- Carries exchangeable centrifuge rotors on a motor shaft at 7000 rpm; running torque is under 5 N mm.
- Datum: the shaft's axis and the underside of a seated hub; up is plus.
- Rotor hubs: 11 mm high, bore with a 10° cone per side, 18 mm across at the datum, and two flats 12.7 mm apart at the top. They go on and off by hand, sit without play and can't lift off. One rotor, for tube strips, has a plate that hangs to −2.7 outside radius 11.5.
- Motor shaft: 2.3 mm across; its end, at −2, bears on the seat and sets its height.
- Shaft bush, brass: knurled, grooved spigot 5 mm across from −2 to −6.5, then 8 mm across to −11. Two opposite M2.5 set screws at −8.7 must stay within reach of a key.
- Housing collar: radius 23.3, top at −20; the deck round it lies at −23.5. Drips from above must fall outside it.
- Motor screw heads reach −10.4 within radius 10.5. Everything shakes up to 1.5 mm.
- Detergent and 70% ethanol; 30,000 a year.

Snap clips that bend at each rotor change call for acetal. Moulding it round the brass spigot locks both together and keeps post and shaft on one axis.

The post is a 10° cone, 18 mm across at the datum, with flats about 12.4 mm apart. The cone centres the hub, which stays 0.8 mm above the shoulder, so only the cone locates it. On each flat stands a clip 5.5 wide and 1.6 mm thick. It bends 1.1 mm to let the hub pass, a strain of about 1.5 × 1.6 × 1.1 / 12.5² = 1.7%. Seated, it is still bent 0.4 mm, and its 45° barb presses the hub down. A pin in the middle limits pinching.

The skirt spreads to radius 29 and ends at −20.5, just below the collar's top, with 2.8 mm between them. Two 2.8 mm holes let a key reach the set screws. They face the same way as the barbs, so two slides form both.

The part in build123d (millimetres):

```python
"""Rotor seat."""

import math
from functools import cache
from build123d import *

WALL = 2.2
DRAFT = 1
MOTOR_Z = 70
SHAFT_D = 2.3
SHAFT_L = 12
SHAFT_PLAY = 0.01
HUB_Z, SHOULDER = 84, -0.8  # the hub bears on the post's cone and stays clear of the shoulder
SEAT_CONE = (29, -20.5), (21.5, -6), (11, -3.6), (10.8, SHOULDER)
SEAT_ROOM = (8.6, SHOULDER - WALL), (8.8, -5.2), (20.2, -7.8), (26.7, -20.5)
INSERT_D, INSERT_L, INSERT_Z = 8, 9, MOTOR_Z + SHAFT_L - HUB_Z  # the shaft's end meets the seat and sets its height
INSERT_BOSS_D, SPIGOT_D, SPIGOT_L, INSERT_CHAMFER, GROOVE_D, GROOVE_W, GROOVE_Z = 10.4, 5, 4.5, 0.3, 4.2, 1.5, -3.5
SET_D = 2.5
SET_Z = -8.7
KEY_HOLE = 2.8
POST_D, POST_TAPER, POST_BORE, POST_FLATS, FLAT_PLAY, POST_LEAD = 18, 10, 11, 12.4, 0.15, 1
CLIP_W = 5.5
CLIP_H = 15.5
CLIP_T = 1.6
CLIP_SLIT = 1.1
STOP_D = 3.4
BARB, CLIP_PRESET = 1.1, 0.4  # the barbs press the hub down on the cone
HUB_H = 11
DOWN = Align.CENTER, Align.CENTER, Align.MAX
FAR = 100  # past everything


def tan(degrees):
    return math.tan(math.radians(degrees))


def turned(*points, blends=None):
    """A profile turned about z; blends gives the radius at some of its corners."""
    with BuildPart() as body:
        with BuildSketch(Plane.XZ) as profile:
            Polygon(*points, align=None)
            for corner, radius in (blends or {}).items():
                fillet(profile.vertices().sort_by_distance((*corner, 0))[0], radius)
        revolve(axis=Axis.Z)
    return body.part


def across(width, *points):
    """A side view, extruded along x."""
    with BuildPart() as body:
        with BuildSketch(Plane.YZ):
            Polygon(*points, align=None)
        extrude(amount=width / 2, both=True)
    return body.part


def block(x, y, z, width, depth, height):
    """A drafted block that stands on z, or hangs from it if its height is negative."""
    with BuildPart() as body:
        with BuildSketch(Plane.XY.offset(z)):
            with Locations((x, y)):
                Rectangle(width, depth)
        extrude(amount=abs(height), dir=(0, 0, math.copysign(1, height)), taper=DRAFT)
    return body.part


def rod(d, z0, z1, draft=0.5):
    """A round boss or core pin, d across at z0 and wider toward z1."""
    return turned((0, z0), (d / 2, z0), (d / 2 + abs(z1 - z0) * tan(draft), z1), (0, z1))


def ring(outside, bore, length):
    return turned((bore / 2, 0), (outside / 2, 0), (outside / 2, length), (bore / 2, length))


def post_cone(z0, z1):
    """The cone that the post and the rotors' bores share. It enters a hub from the underside only."""
    return rod(POST_D - 2 * z1 * tan(POST_TAPER), z1, z0, POST_TAPER)


def make_rotor_insert():
    """Slips on the motor's shaft; a groove and a knurl key its spigot in the seat. The knurl is not drawn"""
    with BuildPart() as insert:
        with Locations((0, 0, INSERT_Z)):
            Cylinder(SPIGOT_D / 2, SPIGOT_L, align=DOWN)
        chamfer(insert.edges().sort_by(Axis.Z)[-1], INSERT_CHAMFER)
        with Locations((0, 0, INSERT_Z - SPIGOT_L)):
            Cylinder(INSERT_D / 2, INSERT_L - SPIGOT_L, align=DOWN)
        Hole((SHAFT_D + SHAFT_PLAY) / 2)
        with Locations((0, 0, GROOVE_Z - GROOVE_W)):
            add(ring(2 * INSERT_D, GROOVE_D, GROOVE_W), mode=Mode.SUBTRACT)
        add(cross_hole(SET_D), mode=Mode.SUBTRACT)
    return insert.part


def cross_hole(d):
    return Solid.make_cylinder(d / 2, 2 * FAR, Plane((0, -FAR, SET_Z), z_dir=(0, 1, 0)))


@cache
def make_rotor_seat():
    face, back, post_h = POST_FLATS / 2, POST_FLATS / 2 - CLIP_T, HUB_H - 1
    crest, crest_z = face + FLAT_PLAY + BARB, HUB_H - CLIP_PRESET + BARB
    neck = BARB + FLAT_PLAY + 0.25
    with BuildPart() as clip:  # its barb has a 45 degree underside and a 30 degree lead-in
        add(across(2 * CLIP_W, (back, SHOULDER), (face, SHOULDER), (crest - neck, crest_z - neck), (crest, crest_z), (crest, crest_z + 0.6),
                   (crest - (CLIP_H - crest_z - 0.6) * tan(30), CLIP_H), (back + 0.15, CLIP_H)))
        add(block(0, 0, SHOULDER, CLIP_W, 2 * POST_D, 2 * CLIP_H), mode=Mode.INTERSECT)
    with BuildPart() as post:
        add(post_cone(SHOULDER, post_h))
        chamfer(post.edges().sort_by(Axis.Z)[-1], POST_LEAD / 2)
        add(block(0, 0, SHOULDER, 2 * POST_D, POST_FLATS + 0.1, CLIP_H), mode=Mode.INTERSECT)  # two driving flats
        add([rod(POST_BORE, SHOULDER, HUB_H), block(0, 0, HUB_H, CLIP_W + 2 * CLIP_SLIT + 0.4, POST_D, SHOULDER - HUB_H)], mode=Mode.SUBTRACT)
    with BuildPart() as seat:
        add(turned(*SEAT_CONE, (0, SHOULDER), (0, SEAT_ROOM[0][1]), *SEAT_ROOM, blends={SEAT_CONE[1]: 1}))
        add(rod(INSERT_BOSS_D, INSERT_Z - SPIGOT_L, SEAT_ROOM[0][1]))
        add([make_rotor_insert(), rod(SHAFT_D + 1, INSERT_Z - INSERT_L, INSERT_Z, 0), cross_hole(KEY_HOLE)], mode=Mode.SUBTRACT)
        add(turned((0, SHOULDER), (back - 1, SHOULDER), (STOP_D / 2 + 0.15, 1), (STOP_D / 2, CLIP_H), (0, CLIP_H)))  # stops pinched clips, and takes the sprue
        add(post.part)
        with PolarLocations(0, 2):
            add(clip.part)
    return seat.part


result = make_rotor_seat()
```
